This is the lower left guide rail of a mast, on which a rope-lifted carriage runs. Heights are from its foot, which stands on a bar; another rail continues it at 1,000 mm.

Carriage rollers run on its front and rear faces, 25 mm apart, and on its inner face, 1 to 10 mm behind the front. One presses that face outward with 1,200 N. If the hoist rope goes slack, a catch must engage anywhere from 245 mm up, within about 35 mm of drop. Its tooth is 8 mm thick, centred 16 mm behind the front face, reaches 5 mm in and puts 660 N on the rail.

Two stays with 14 mm noses, tapped M8, hold the rail from behind at 432.5 and 855.5 mm, 32.5 mm from the inner face. An M6 foot screw sits at 23 mm on the same line. A spigot inside the top takes an M8 screw from the front at 916 mm, 25 mm from the inner face. A limit switch needs two 2.9 mm tapping screws behind, at 183 and 205 mm, which are 33 and 43 mm from the inner face. Brick dust, damp; 300 a year.

Steel rollers would soon strip paint, so the rail is bare 304 tube, 50 x 25 x 2 mm, sawn to 1,000 mm and polished.

The catch sets the main feature: 24 slots milled through the inner wall, 20 mm high and 11 mm wide, at 32 mm pitch. They begin 10.4 mm behind the front face, just clear of the roller track. The tooth has 1.5 mm on each side. It bears on 8 x 2 mm of wall, so a steady 660 N gives 41 MPa. A fall hits harder: if the 660 N is all weight, drops 35 mm and is stopped within, say, 5 mm, it peaks at 2 x 660 x 40 / 5 = 10,600 N, or 660 MPa. 304 yields at about 210 MPa, so the slot's lower edge will be crushed and may tear; the catch is not yet shown to hold. Before any machine is released, the fully loaded carriage must be dropped 35 mm onto the catch, with nobody under the beam, and must stay up. A rail that has caught a fall is replaced. The first slot is centred at 251 mm. The last is at 987 mm, so the pitch can run on into the next rail.

At each stay, the rear wall has a 14 mm hole and the front wall a 9 mm one. The nose passes through and bears on the inside of the front wall, so the M8 screw cannot crush the tube. A 9 mm rear hole takes a blind rivet nut for the foot screw, and two 2.3 mm pilots take the switch.

The model, in build123d:

```python
"""Lower left rail. It lies along X with its foot at X = 0; its front face is at Z = 12.5 and its inner face at Y = -25."""

import math
from collections import namedtuple
from build123d import *

X, Y, Z = Vector(1, 0, 0), Vector(0, 1, 0), Vector(0, 0, 1)
SIDES = (-1, 1)  # left, right; or lower, upper
CUT = Mode.SUBTRACT
PITCH = {3: 0.5, 4: 0.7, 5: 0.8, 6: 1, 8: 1.25, 10: 1.5, 12: 1.75}
CLEAR = {3: 3.4, 4: 4.5, 5: 5.5, 6: 6.6, 8: 9, 10: 11, 12: 13}
PILOT = {2.9: 2.3, 4.2: 3.3}  # for tapping screws
VENT_D = 3
Section = namedtuple("Section", "w h wall r")
Drilling = namedtuple("Drilling", "at along d depth tap tap_depth sink ream", defaults=(0, 0, 0, False))
Tube = namedtuple("Tube", "section length mitres holes", defaults=((0, 0), ()))
Splice = namedtuple("Splice", "tube screws window_at window rebate")
WeldNut = namedtuple("WeldNut", "flats height pilot_d pilot")


def at(point, z_dir=Z, x_dir=None):
    """The place of a piece whose own Z and X point those ways."""
    return Plane(origin=point, z_dir=z_dir, x_dir=x_dir or (Y if abs(z_dir.X) > 0.9 else X)).location


def spot(place, x=0, y=0, z=0):
    return (place * Pos(x, y, z)).position


def local(place, holes):
    """Holes of the machine's frame, in the frame of the piece at that place."""
    plane = Plane(place)
    return [h._replace(at=plane.to_local_coords(Vector(h.at)), along=plane.to_local_coords(plane.origin + h.along)) for h in holes]


def tapped(point, along, m, length, through=False):
    past = 2 * PITCH[m]
    return Drilling(point, along, round(m - PITCH[m] + 0.01, 1), length + (3 if through else 2.5) * past, m, length + past)


RAIL = Section(50, 25, 1.2, 2.5)  # the beam's tube
MAST = RAIL._replace(wall=2, r=3)  # it takes the catch's tooth and the beam's twist
FRAME_W = 345
RAIL_C = (FRAME_W - RAIL.w) / 2
RAIL_IN = FRAME_W / 2 - RAIL.w
MAST_SEAM, MAST_TOP, MAST_Y = 1135, 2190, RAIL.h / 2
BEAM_L, BEAM_SEAM, BEAM_Z, BEAM_BACK = 2000, -330, 845, -82
BEAM_Y, BEAM_FRONT = BEAM_BACK - RAIL.h / 2, BEAM_BACK - RAIL.h
LIFT_ENDS = (325, 1925)  # height of the beam's middle
TRAVERSE_ENDS = (-1080, 470)  # the tool plate's middle
MAST_SPLICE = Splice(MAST, 84, 51, (46, 22), (4, 12))  # screws and windows from the seam
BEAM_SPLICE = Splice(RAIL, 18, 64, (68, 28), None)
PAD_L = 80
PAD_W = 25
PAD_T = 12
PAD_HOLES = 23
BEAM_VENT_X, BEAM_VENT_D = -740, 6
BASE = Section(50, 25, 1.2, 2.5)  # walls
STUB = Section(50, 25, 2, 3)
FOOT = Section(50, 30, 2, 3)
POST = Section(25, 25, 1.5, 2.5)
UPRIGHT = POST._replace(wall=RAIL.wall)
TROLLEY_W, TROLLEY_FRONT, TROLLEY_BACK = 510, 35, 485
BASE_TOP, TROLLEY_TOP = 135, 1003
BASE_Z, TOP_Z, TOP_UNDER = BASE_TOP - BASE.h / 2, TROLLEY_TOP - POST.h / 2, TROLLEY_TOP - POST.h
BASE_X, BASE_Y = (TROLLEY_W - BASE.w) / 2, (TROLLEY_FRONT + POST.w, TROLLEY_BACK - BASE.w / 2)
POST_X, POST_Y = (TROLLEY_W - POST.w) / 2, (TROLLEY_FRONT + POST.w / 2, TROLLEY_BACK - POST.w / 2)
INNER_X = POST_X - POST.w / 2
FOOT_L, FOOT_Y = 380, TROLLEY_FRONT - FOOT.w / 2
STUB_L, STUB_FRONT, STUB_X = 150, -80, (TROLLEY_W + STUB.w) / 2
CASTER_H = 125
CASTER_Y = -45
SET_BACK = 170  # the traverse winch passes 30 before the tie and the top cross rail, a finger gap to ISO 13854
TIE_Z = 546
STAY_D, STAY_X, STAY_NOSE_D = 18, 155, 14
STAY_Z = (TIE_Z + (POST.h + STAY_D) / 2, TOP_Z)
FOOT_LUG_HOLE = 23
RIVET_NUT_D = {5: 7, 6: 9}
BAR_T = 6
OUTRIGGER, OUTRIGGER_SLEEVE = Section(25, 25, 2, 3), Section(30, 30, 2, 3)  # the play between them takes the weld bead and the paint
OUTRIGGER_L, OUTRIGGER_SLEEVE_L, OUTRIGGER_NOSE, OUTRIGGER_TRAVEL = 460, 120, 30, 300
OUTRIGGER_MOUTH, OUTRIGGER_Y = -260, 80  # the foot stays clear of the caster's swing
OUTRIGGER_CLAMP_AT = 85
OUTRIGGER_PIN_D = 4
WELD_NUTS = {8: WeldNut(14, 6.5, 10.5, 0.9), 10: WeldNut(17, 8, 12.5, 1.1)}  # DIN 929
ROPE_HOLE_D = 16
FOOT_ROPE_X = 42
FOOT_ROPE_Y = (0, 4)
REAR_ROPE_X = 55
REAR_HOLE_Y = 463
HOOK_D = 8
HOOK_R = 8
HOOK_X = -32
HOOK_Y = 10
HOOK_DROP = 30
HOOK_ROOT = RAIL.w
CHANNEL_X = 119
SIDE_GUIDE_Y = 16
BAR_Y = SIDE_GUIDE_Y + BAR_T
STRIKER_L = 24
STRIKER_H = 32
STOP_BLOCK_H = 20
PAWL_T = 8
PAWL_Y = BAR_Y - 2.1
PAWL_R = 12
FALL_AT = (-20, 104)
RATCHET_SLOT, RATCHET_PITCH, RATCHET_Y, SEAM_SLOT = (20, 11, 1.5), 32, PAWL_Y - PAWL_T / 2, 19  # square slots, whose pitch runs on across the seam
LOWER_SLOTS, UPPER_SLOTS = 24, 26
RATCHETS = {"lower_left_rail": (MAST_SEAM - BASE_TOP + SEAM_SLOT - LOWER_SLOTS * RATCHET_PITCH, LOWER_SLOTS),
            "upper_left_rail": (SEAM_SLOT, UPPER_SLOTS)}  # first slot from the rail's foot, count
TOOL_W = 240
TOOL_TAB_Z = 128
WINCH_Y = 400
BEARER_X, BEARER_W, BEARER_T, BEARER_SCREWS = 75, 25, 8, 35
TRAY_SCREWS_Y, LID_SCREWS_Y = (265, 410), (195, 320, 445)
POST_EARTH_Z = 790
CLIP_Z = 751
SWITCH = (33, 16, 10.3)
SWITCH_HOLES = (11.1, 5.15)
LEVER_HINGE = (-6, 9.5)
CAM_PASS, CAM_GAP = (26, 23), 8  # the switches open 8 (lift) and 5 (traverse) before the buffers, and the cams stay on their levers
SLACK_X = 8
SLACK_GAP = 10
BUFFER, BUFFER_HOLES, BUFFER_X = (30, 24, 8), (8, 3), 149.5
CARRIAGE = Pos(0, 0, BEAM_Z)
BASE_REAR = at((-BASE_X, BASE_Y[1], BASE_Z))
FOOT_BAR = at((-FOOT_L / 2, FOOT_Y, BASE_TOP - FOOT.h / 2))
STUBS = [at((s * STUB_X, STUB_FRONT, CASTER_H + STUB.h / 2), Z, Y) for s in SIDES]
FRONT_POSTS = [at((s * POST_X, POST_Y[0], BASE_TOP), X, Z) for s in SIDES]
TOP_SIDES = [at((s * POST_X, POST_Y[0], TOP_Z), X, Y) for s in SIDES]
BEARERS = [at((s * BEARER_X, SET_BACK + POST.w, TOP_UNDER + BEARER_T / 2), Z, Y) for s in SIDES]
LOWER_RAILS = [at((s * RAIL_C, MAST_Y, BASE_TOP), Y * s, Z) for s in SIDES]
UPPER_RAILS = [at((s * RAIL_C, MAST_Y, MAST_SEAM), Y * s, Z) for s in SIDES]
HEAD_BAR = at((-RAIL_C, MAST_Y, MAST_TOP - RAIL.w / 2), -Y)
BEAM_RAILS = {(s, v): at((BEAM_SEAM, BEAM_Y, BEAM_Z + v * RAIL_C), Y * (-s * v), X * s) for s in SIDES for v in SIDES}
RAIL_SCREWS = ([at((s * STAY_X, 0, z), -Y) for z in STAY_Z for s in SIDES]
               + [at((s * RAIL_C, 0, MAST_SEAM + k * MAST_SPLICE.screws), -Y) for k in SIDES for s in SIDES]
               + [at((BEAM_SEAM + k * BEAM_SPLICE.screws, BEAM_FRONT, BEAM_Z + v * RAIL_C), -Y) for k in SIDES for v in SIDES])
CASTERS = [at((-STUB_X, CASTER_Y, CASTER_H)), at((STUB_X, CASTER_Y, CASTER_H), Z, Y)]
OUTRIGGER_PLAY = OUTRIGGER_SLEEVE.w - 2 * OUTRIGGER_SLEEVE.wall - OUTRIGGER.w
OUTRIGGER_SEAT = at((OUTRIGGER_MOUTH, OUTRIGGER_Y, BASE_TOP - BASE.h - OUTRIGGER_SLEEVE.h / 2))
OUTRIGGER_ARM = OUTRIGGER_SEAT * Pos(-OUTRIGGER_NOSE, -OUTRIGGER_PLAY / 2)  # the wing screw presses it against the sleeve's front wall
OUTRIGGER_PIN = OUTRIGGER_ARM * at((OUTRIGGER_NOSE + OUTRIGGER_SLEEVE_L + OUTRIGGER_TRAVEL + OUTRIGGER_PIN_D / 2, 0, 0), Y)
CLAMP_NUT = OUTRIGGER_SEAT * at((OUTRIGGER_CLAMP_AT, OUTRIGGER_SLEEVE.w / 2, 0), Y)
JACK_NUT = OUTRIGGER_ARM * at((OUTRIGGER_NOSE - WELD_NUTS[10].flats / 2, 0, -OUTRIGGER.h / 2), -Z, Y)
HOOK = at((HOOK_X, HOOK_Y, MAST_TOP - RAIL.w - HOOK_DROP), -Y)
WINCH_SCREWS = [at((s * BEARER_X, WINCH_Y + k * BEARER_SCREWS, TOP_UNDER + BEARER_T)) for s in SIDES for k in SIDES]
CAMS = ([at((-CHANNEL_X - STRIKER_L, RAIL.h + SWITCH[2] / 2, z + s * STRIKER_H / 2), Y * s, Z * s) for s, z in zip(SIDES, LIFT_ENDS)]
        + [at((x + s * TOOL_W / 2, BEAM_BACK + SWITCH[2] / 2, BEAM_Z + TOOL_TAB_Z), Y * s, X * s) for s, x in zip(SIDES, TRAVERSE_ENDS)])
HINGES = [*[place * Pos(-CAM_PASS[k // 2], -CAM_GAP) for k, place in enumerate(CAMS)],
          CARRIAGE * at((SLACK_X, BAR_Y - SWITCH[2] / 2, FALL_AT[1] + PAWL_R + SLACK_GAP), -Y, -X)]
SWITCHES = [place * Pos(-LEVER_HINGE[0], -LEVER_HINGE[1], -SWITCH[2] / 2) for place in HINGES]  # bottom, top, left, right, slack rope
BUFFERS = ([at((BUFFER_X, RAIL.h, z + s * (STRIKER_H + BUFFER[0]) / 2), Y, Z) for s, z in zip(SIDES, LIFT_ENDS)]
           + [at((x + s * (TOOL_W + BUFFER[0]) / 2, BEAM_BACK, BEAM_Z - RAIL_IN - BUFFER[1] / 2 - 0.5), Y) for s, x in zip(SIDES, TRAVERSE_ENDS)])
SWITCH_SCREWS = [at(spot(place, s * SWITCH_HOLES[0], s * SWITCH_HOLES[1], SWITCH[2] / 2) - Y * SWITCH[2] / 2, Y) for place in SWITCHES[:4] for s in SIDES]
BUFFER_SCREWS = [place * Pos(s * BUFFER_HOLES[0], BUFFER_HOLES[1]) for place in BUFFERS for s in SIDES]
TRAY_SCREWS = [at((x, y, z), way) for x, z, way in ((-INNER_X, TOP_Z, X), (POST_X, TOP_UNDER, -Z)) for y in TRAY_SCREWS_Y]
LID_SCREWS = [at((s * POST_X, y, TROLLEY_TOP)) for s in SIDES for y in LID_SCREWS_Y]
CLIP = at((-TROLLEY_W / 2, POST_Y[0], CLIP_Z), -X, -Y)
POST_EARTH = at((POST_X, POST_Y[0] + POST.w / 2, POST_EARTH_Z), Y, Z)


def pilots(screws, size):
    return [Drilling(place.position, -Plane(place).z_dir, PILOT[size], 4) for place in screws]


def wall_hole(point, along, d):
    return Drilling(point, along, d, 3 + round(0.4 * d))


def screw_holes(screws):
    return [wall_hole(place.position, Y, CLEAR[8]) for place in screws]


def lower_rail(k, fittings):
    s = SIDES[k]
    holes = [wall_hole((s * STAY_X, RAIL.h, BASE_TOP + FOOT_LUG_HOLE), -Y, RIVET_NUT_D[6]), *pilots(fittings[:2], 2.9)]
    holes += [wall_hole((s * STAY_X, RAIL.h, z), -Y, STAY_NOSE_D) for z in STAY_Z] + screw_holes(RAIL_SCREWS[k:6:2])
    return Tube(MAST, MAST_SEAM - BASE_TOP, (0, 0), local(LOWER_RAILS[k], holes))


def upper_rail(k, fittings):
    return Tube(MAST, MAST_TOP - RAIL.w / 2 - MAST_SEAM, (0, 45), local(UPPER_RAILS[k], screw_holes([RAIL_SCREWS[6 + k]]) + pilots(fittings[2:4], 2.9)))


def beam_rail(k, level, fittings, *vents):
    holes = screw_holes([RAIL_SCREWS[8 + 2 * k + level]]) + pilots(fittings[4 + 2 * k:6 + 2 * k], 2.9) + list(vents)
    return Tube(RAIL, (BEAM_L - RAIL.w) / 2, (0, 45), local(BEAM_RAILS[SIDES[k], SIDES[level]], holes))


def top_side(k):
    return Tube(POST, POST_Y[1] - POST_Y[0], MITRED, local(TOP_SIDES[k], pilots(TRAY_SCREWS[2 * k:2 * k + 2] + LID_SCREWS[3 * k:3 * k + 3], 4.2)))


MITRED = (-45, 45)
VENT = [wall_hole(Vector(40, 0, -POST.h / 2), Z, VENT_D)]
TUBES = {
    "base_front": Tube(POST, TROLLEY_W),
    "base_rear": Tube(STUB, 2 * BASE_X, MITRED, local(BASE_REAR, [Drilling((s * REAR_ROPE_X, REAR_HOLE_Y, BASE_TOP), -Z, ROPE_HOLE_D, BASE.h + 6) for s in SIDES])),
    "base_side": Tube(BASE, BASE_Y[1] - BASE_Y[0], (0, 45)),
    "cross_tube": Tube(RAIL, TROLLEY_W - 2 * BASE.w, (0, 0), VENT),
    "foot_bar": Tube(FOOT, FOOT_L, (0, 0), local(FOOT_BAR, [Drilling((s * FOOT_ROPE_X, y, BASE_TOP), -Z, ROPE_HOLE_D, FOOT.h + 6) for s, y in zip(SIDES, FOOT_ROPE_Y)])),
    "caster_stub": Tube(STUB, STUB_L, (0, 0), local(STUBS[1], [wall_hole(CASTERS[1].position, Z, CLEAR[12])])),
    "outrigger_sleeve": Tube(OUTRIGGER_SLEEVE, OUTRIGGER_SLEEVE_L, (0, 0), local(OUTRIGGER_SEAT, [wall_hole(CLAMP_NUT.position, -Y, WELD_NUTS[8].pilot_d)])),
    "outrigger_arm": Tube(OUTRIGGER, OUTRIGGER_L, (0, 0), local(OUTRIGGER_ARM, [
        wall_hole(JACK_NUT.position, Z, WELD_NUTS[10].pilot_d), wall_hole(spot(JACK_NUT, z=-OUTRIGGER.h), -Z, CLEAR[10]),
        Drilling(spot(OUTRIGGER_PIN, z=OUTRIGGER.w / 2), -Y, OUTRIGGER_PIN_D, OUTRIGGER.w + 2)])),
    "left_front_post": Tube(UPRIGHT, TOP_Z - BASE_TOP, (0, 45), local(FRONT_POSTS[0], pilots([CLIP], 2.9))),
    "right_front_post": Tube(UPRIGHT, TOP_Z - BASE_TOP, (0, 45), local(FRONT_POSTS[1], [wall_hole(POST_EARTH.position, -Y, RIVET_NUT_D[5])])),
    "rear_post": Tube(UPRIGHT, TOP_Z - BASE_TOP, (0, 45)),
    "left_top_rail": top_side(0),
    "right_top_rail": top_side(1),
    "top_cross_rail": Tube(POST, 2 * INNER_X, (0, 0), VENT),
    "mast_tie": Tube(UPRIGHT, FRAME_W),
    "winch_bearer": Tube(Section(BEARER_W, BEARER_T, 0, 0), TROLLEY_BACK - SET_BACK - 2 * POST.w, (0, 0),
                         local(BEARERS[0], [Drilling(place.position, -Z, CLEAR[8], BEARER_T + 4) for place in WINCH_SCREWS[:2]])),
    "lower_left_rail": lower_rail(0, SWITCH_SCREWS),
    "lower_right_rail": lower_rail(1, BUFFER_SCREWS),
    "upper_left_rail": upper_rail(0, SWITCH_SCREWS),
    "upper_right_rail": upper_rail(1, BUFFER_SCREWS),
    "head_bar": Tube(MAST, 2 * RAIL_C, MITRED, local(HEAD_BAR, [Drilling(spot(HOOK, HOOK_R, HOOK_DROP), Z, HOOK_D + 0.2, HOOK_ROOT + 2)])),
    "beam_bottom_left": beam_rail(0, 0, BUFFER_SCREWS, wall_hole((BEAM_VENT_X, BEAM_FRONT, BEAM_Z - RAIL_C), Y, BEAM_VENT_D)),
    "beam_top_left": beam_rail(0, 1, SWITCH_SCREWS),
    "beam_bottom_right": beam_rail(1, 0, BUFFER_SCREWS),
    "beam_top_right": beam_rail(1, 1, SWITCH_SCREWS),
    "left_end_bar": Tube(RAIL, 2 * RAIL_C, MITRED),
    "right_end_bar": Tube(RAIL, 2 * RAIL_C, MITRED),
    "stop_block": Tube(Section(STOP_BLOCK_H, BUFFER[2], 0, 0), BUFFER[1]),
    "beam_pad": Tube(Section(PAD_W, PAD_T, 0, 0), PAD_L, (0, 0), [tapped(Vector(PAD_L / 2 + PAD_HOLES, 0, PAD_T / 2), -Z, 8, PAD_T, True),
                                                                  Drilling(Vector(PAD_L / 2 - PAD_HOLES, 0, PAD_T / 2), -Z, 5.97, PAD_T + 4, ream=True)]),
}


def pad(sketch, plane, start, end, mode=Mode.ADD):
    """Extrudes a sketch from start to end along the plane's normal."""
    extrude(plane.offset(start) * sketch.sketch, amount=end - start, dir=plane.z_dir, mode=mode)


def slab(w, h, start, end, centres=((0, 0),), r=0, plane=Plane.XY, mode=Mode.ADD):
    with BuildSketch() as sketch:
        with Locations(*centres):
            RectangleRounded(w, h, r) if r else Rectangle(w, h)
    pad(sketch, plane, start, end, mode)


def prism(points, start, end, plane=Plane.XY, mode=Mode.ADD):
    with BuildSketch() as sketch:
        Polygon(*points, align=None)
    pad(sketch, plane, start, end, mode)


def drill(holes):
    """Drilled holes with their 118 degree points, threads and countersinks."""
    for h in holes:
        r, plane = h.d / 2, Plane(origin=h.at, z_dir=h.along)
        mouth = [(r, h.tap_depth), (h.tap / 2, h.tap_depth), (h.tap / 2, 0)] if h.tap else [(r, h.sink / 2 - r), (h.sink / 2, 0)] if h.sink else [(r, 0)]
        with BuildSketch(Plane(origin=h.at, x_dir=plane.x_dir, z_dir=-plane.y_dir)) as sketch:
            Polygon((0, 0), (0, h.depth + 0.6 * r), (r, h.depth), *mouth, align=None)
        revolve(sketch.sketch, Axis(h.at, h.along), mode=CUT)


def sawn(name):
    """A length from the cutting list, mitred and drilled."""
    (w, h, wall, r), length, mitres, holes = TUBES[name]
    a, b = (w * math.tan(math.radians(m)) for m in mitres)
    with BuildPart() as part:
        slab(w, h, -w, length + w, r=r, plane=Plane.YZ)
        if wall:
            slab(w - 2 * wall, h - 2 * wall, -w, length + w, r=r - wall, plane=Plane.YZ, mode=CUT)
        prism([(-a, -w), (length - b, -w), (length + b, w), (a, w)], -h, h, mode=Mode.INTERSECT)
        drill(holes)
    return part.part


name = "lower_left_rail"

first, count = RATCHETS[name]
with BuildPart() as part:
    add(sawn(name))
    with BuildSketch(Plane.XZ):
        with Locations(*[(first + k * RATCHET_PITCH, MAST_Y - RATCHET_Y) for k in range(count)]):
            RectangleRounded(*RATCHET_SLOT)
    extrude(amount=RAIL.w, mode=CUT)

result = part.part
```
